Two of these close the float of a pool cleaner, one on each side, so 60,000 a year.

The float's middle is an oval band of ASA, already designed. Take its side face as the datum. The opening in that face is 70.6 x 34 mm, and the face reaches out to about 75.6 x 39.6 mm. A foam core stands out of the opening: it measures 65.8 x 29.8 mm at 2 mm above the face, 59 x 26.2 mm at 6.3 mm, and 29.2 x 10.8 mm at its end, 10.8 mm up.

The cap must stay shut for good, 1.8 m down in chlorinated water, and in the sun between uses. People lift the cleaner by this float, so leave no edge to catch a hand.

A joint that never opens is best welded, and the band is ASA, so the cap is injection moulded in ASA too. Ultrasound needs a small contact to start the melt: a ridge 0.6 mm wide and 0.3 mm high runs round the rim, over the band's face.

A spigot 2.5 mm deep centres the cap in the opening. It has 0.12 mm of clearance at its root and more at its tip, so it enters easily.

The outside is a smooth dome, 13 mm high and 74.6 x 38.2 mm at the rim. Inside, the room follows the foam and clears its end by 0.2 mm, which leaves 2 mm of wall at the crown. At 1.8 m the water presses on the cap with about 18 kPa x 2,240 mm² = 40 N, and pushes it onto the weld. The cap is symmetrical, so one mould serves both sides.

The model, in CadQuery:

```python
"""Float cap."""

import cadquery as cq

float_bore = (35.3, 17)
float_dome = [(0, 37.3, 19.1), (1.5, 37.15, 19.05), (4.5, 35.9, 18.1), (8, 32.2, 15.7), (11, 25.5, 11.8), (13, 16, 6.8)]  # height, half axes
float_room = [(-3, 33.75, 15.45), (1.5, 33.65, 15.35), (4.6, 32.6, 14.9), (7.2, 29.8, 13.5), (9.6, 23.2, 10.2), (11, 14.6, 5.4)]  # the same, inside a cap
weld_ridge = (0.6, 0.3)  # width and height of the energy director on each cap


def oval(a, b, z):
    return cq.Workplane("XY", origin=(0, 0, z)).ellipse(a, b).val()


def oval_loft(sections, ruled=False):
    return cq.Workplane(obj=cq.Solid.makeLoft([oval(a, b, z) for z, a, b in sections], ruled))


def energy_director(a, b, size=weld_ridge):
    """A ridge under a cap, which melts when the cap is welded"""
    w, h = size
    outer, inner = (
        oval_loft([(z, a + way * half, b + way * half) for z, half in ((0, w / 2), (-h, 0.02))])
        for way in (1, -1)
    )
    return outer.cut(inner)


cap = (
    oval_loft(float_dome)
    .union(oval_loft([(z, float_bore[0] - less, float_bore[1] - less) for z, less in ((0, 0.12), (-2.5, 0.35))]))
    .cut(oval_loft(float_room, ruled=True))
    .union(energy_director(float_bore[0] + 1, float_bore[1] + 1))
)

result = cap
```
